One side of a toy robot gets all its drive through this gear: it turns the middle axle and passes power to an idler in front and one behind. 20,000 a year.

Datum is the inner bearing's face; the outer bearing's face is at 11.1 mm. Both are ABS.

- Driving pinion: 14 teeth, module 0.5, 20 degrees, shift +0.2, axis 14.5 mm above, teeth from 0 to 5.0 mm.
- Idlers: 18 teeth, no shift, axes 15.4 mm to front and rear, teeth from 0.7 to 8.4 mm.
- Steel axle, fitted from outside: a seat knurled to 2.6 mm from 0.5 to 5.5 mm, then a shoulder up to 3.0 mm. The gear must be fast on it and set its depth.

It turns at 95 rpm with 0.05 N m, and 0.19 N m when stalled. A child may pull the axle outward with 90 N.

At module 0.5, 14.5 mm to a 14-tooth pinion gives 44 teeth. A shift of -0.2 balances the pinion's +0.2 and also suits the idlers' 15.4 mm.

The stall torque makes 190 / 11 = 17 N at the teeth. A 3.6 mm face keeps the root near 30 MPa, about half of what acetal bears briefly, and lies wholly within both partners.

The bore is 2.47 mm up to 5.5 mm, then 3.1 mm. The knurl bites into the narrow part, and the step stops the axle's shoulder, so no depth gauge is needed. A 90 N pull puts 90 / (π x 2.5 x 5) = 2.3 MPa of shear on the seat; a pull test must confirm the grip.

A 6 mm hub reaches out to 10.9 mm. With the collar at 0.2 mm it gives 0.2 mm of float at each bearing. The collar stands 0.5 mm above the gated face, so the gate mark stays clear.

The part in CadQuery (millimetres):

```python
"""Middle gear. z runs outward along the axle from the robot's middle plane; the brief's datum, the inner bearing's face, is at z = 21.9."""

from math import acos, cos, pi, radians, sin, sqrt, tan
import cadquery as cq

DRAFT = 0.6
SLOPE = tan(radians(DRAFT))
LEAD_IN = 0.3
BLEND = 0.5  # at the root of the hub
THRUST_RISE = 0.5  # a gear runs on a collar that stands this far above the face with its gate marks
THRUST_D = (3.6, 4.6)  # the collar's face; this gear takes the second
WHEEL_L = 30.0
HUB_BORE_L = 10.0
AXLE_L = 36.2
RUN_D = 3.1  # the wide part of the bore, which clears the axle's 3 mm shank
SHOULDER_AT = 8.6  # from the axle's inner end; it stops on a step in the gear's bore
PRESS_D = 2.47  # pressed bore in acetal
MIDDLE_RIM = 75.0
MIDDLE_AXLE_FROM = MIDDLE_RIM - WHEEL_L + HUB_BORE_L - AXLE_L
MODULE = 0.5
PRESSURE = radians(20)
BACKLASH = 0.1
DEDENDUM = 1.3  # modules; the root is one arc of about R0.3
SHIFT = 0.2  # added to the small pinions, taken from their wheels
WHEEL_TEETH = 44
GEAR_HUB_D = 6.0
MIDDLE_GEAR_FROM = 22.1
MIDDLE_DISC = MIDDLE_GEAR_FROM + THRUST_RISE
MIDDLE_DISC_T = 3.6
MIDDLE_GEAR_TO = 32.8


def gear_outline(plane, teeth, shift=0.0):
    """Involute spur outline with round roots and one tooth on +x."""
    pitch_r = MODULE * teeth / 2
    base_r = pitch_r * cos(PRESSURE)
    root_r, tip_r = pitch_r + MODULE * (shift - DEDENDUM), pitch_r + MODULE * (shift + 1)
    foot_r = max(base_r, root_r + 0.22)

    def half(r):
        flank = acos(min(base_r / r, 1))
        return (pi / 2 + 2 * shift * tan(PRESSURE) - BACKLASH / 2 / MODULE) / teeth + tan(PRESSURE) - PRESSURE - tan(flank) + flank

    def point(r, angle):
        return r * cos(angle), r * sin(angle)

    mid_r = (foot_r + tip_r) / 2
    step = 2 * pi / teeth
    outline = plane.moveTo(*point(foot_r, -half(foot_r)))
    for k in range(teeth):
        a = k * step
        outline = (
            outline
            .threePointArc(point(mid_r, a - half(mid_r)), point(tip_r, a - half(tip_r)))
            .lineTo(*point(tip_r, a + half(tip_r)))
            .threePointArc(point(mid_r, a + half(mid_r)), point(foot_r, a + half(foot_r)))
            .threePointArc(point(root_r, a + step / 2), point(foot_r, a + step - half(foot_r)))
        )
    return outline.close()


def toothed(teeth, shift, start, stop):
    return gear_outline(cq.Workplane("XY", origin=(0, 0, start)), teeth, shift).extrude(stop - start)


def hub(d, root, end, blend):
    """Drafted boss on the z axis, d across at its root, where it blends into the face that it stands on."""
    mid = blend * (1 - sqrt(0.5))
    return (
        cq.Workplane("XZ")
        .moveTo(0, root)
        .lineTo(d / 2 + blend, root)
        .threePointArc((d / 2 + mid, root + mid), (d / 2, root + blend))
        .lineTo(d / 2 - (end - root) * SLOPE, end)
        .lineTo(0, end)
        .close()
        .revolve(360, (0, 0, 0), (0, 1, 0))
    )


def thrust_collar(d, face, way):
    """Bevelled collar on the z axis, d across at its face, which looks toward way x z."""
    root = face - way * THRUST_RISE
    return (
        cq.Workplane("XZ")
        .polyline([(0, root), (d / 2 + LEAD_IN, root), (d / 2, face), (0, face)])
        .close()
        .revolve(360, (0, 0, 0), (0, 1, 0))
    )


def axle_bore(inner, shoulder, outer):
    """Cutter for a pressed gear: the seat for the knurl, and a wider pilot whose step stops the axle's shoulder."""
    return (
        cq.Workplane("XZ")
        .polyline([
            (0, inner),
            (PRESS_D / 2, inner),
            (PRESS_D / 2, shoulder),
            (RUN_D / 2, shoulder),
            (RUN_D / 2, outer - LEAD_IN),
            (RUN_D / 2 + LEAD_IN, outer),
            (0, outer),
        ])
        .close()
        .revolve(360, (0, 0, 0), (0, 1, 0))
    )


result = (
    toothed(WHEEL_TEETH, -SHIFT, MIDDLE_DISC, MIDDLE_DISC + MIDDLE_DISC_T)
    .union(thrust_collar(THRUST_D[1], MIDDLE_GEAR_FROM, -1))
    .union(hub(GEAR_HUB_D, MIDDLE_DISC + MIDDLE_DISC_T, MIDDLE_GEAR_TO, BLEND))
    .cut(axle_bore(MIDDLE_GEAR_FROM, MIDDLE_AXLE_FROM + SHOULDER_AT, MIDDLE_GEAR_TO))
)
```
